Two 2 mm polycarbonate plates are clamped by M2.5 screws against the sides of a yoke 10 mm thick. The screws pass through clearance holes, so they can't locate anything. This part does, in pairs, and takes the load along the plates.

On its axis, counted from the yoke's middle, the yoke has a 3.1 mm bore from -5 to +5 mm, and the plates have 2.5 mm holes from 5 to 7 mm on both sides. A 0.3 mm bevel opens these holes to 3.1 mm at both faces of each plate. Nothing may stand out beyond the plates, and the part must not hold them off the yoke.

A knock of 55 N on the wheel below, 69 mm from this axis, pulls one plate down and pushes the other up, with two of these parts to share it. Conditions are outdoor and damp at times. The yearly number is 1,200.

The knock makes 55 x 69 = 3,800 N·mm. The plates' mid-planes are 12 mm apart, so each plate pulls with about 317 N, or 158 N on each pin. On a 2.47 mm end that is 33 MPa in shear, easy for stainless steel, which also stands the damp.

I saw the pin from 3 mm ground rod and turn only the ends. The body keeps its ground surface and drops into the 3.1 mm bore. It is 9.9 mm long, 0.1 mm less than the yoke, so the screws clamp the plates on the yoke and not on the pin.

The ends are 2.47 mm in diameter, for 0.03 mm of play in the plates, and 1.9 mm long, 0.1 mm less than a plate is thick. The edge of the 3 mm body can sink 0.05 mm into the bevel of a plate's hole, and an end of 2 mm would then stand out by up to 0.05 mm. At 1.9 mm it reaches 5.05 + 1.9 = 6.95 mm from the yoke's middle, which keeps it at least 0.05 mm below the plate's face. The shoulders between body and ends are shut in by the plates, and the pin needs no head, clip or glue. A 0.3 mm bevel on each end helps it find the second plate.

CAD program (CadQuery, mm):

```python
"""Yoke pin. Locates a yoke. The screws beside it shut its shoulders in between the two plates."""

import cadquery as cq

PLATE_T, PLATE_GAP = 2, 10
PIN_D = 3
PIN_SEAT = 2.5
PIN_PLAY = 0.03
END_PLAY = 0.1
EDGE_BREAK = 0.3
d = PIN_D
length = PLATE_GAP - END_PLAY
end_d = PIN_SEAT - PIN_PLAY
end_length = PLATE_T - END_PLAY  # stays below the plate's face, even with the body's edge sunk in the hole's bevel

pin = (
    cq.Workplane("XY")
    .circle(end_d / 2)
    .extrude(length / 2 + end_length, both=True)
    .faces("|Z")
    .edges()
    .chamfer(EDGE_BREAK)
)
body = cq.Workplane("XY").circle(d / 2).extrude(length / 2, both=True)

result = pin.union(body)
```
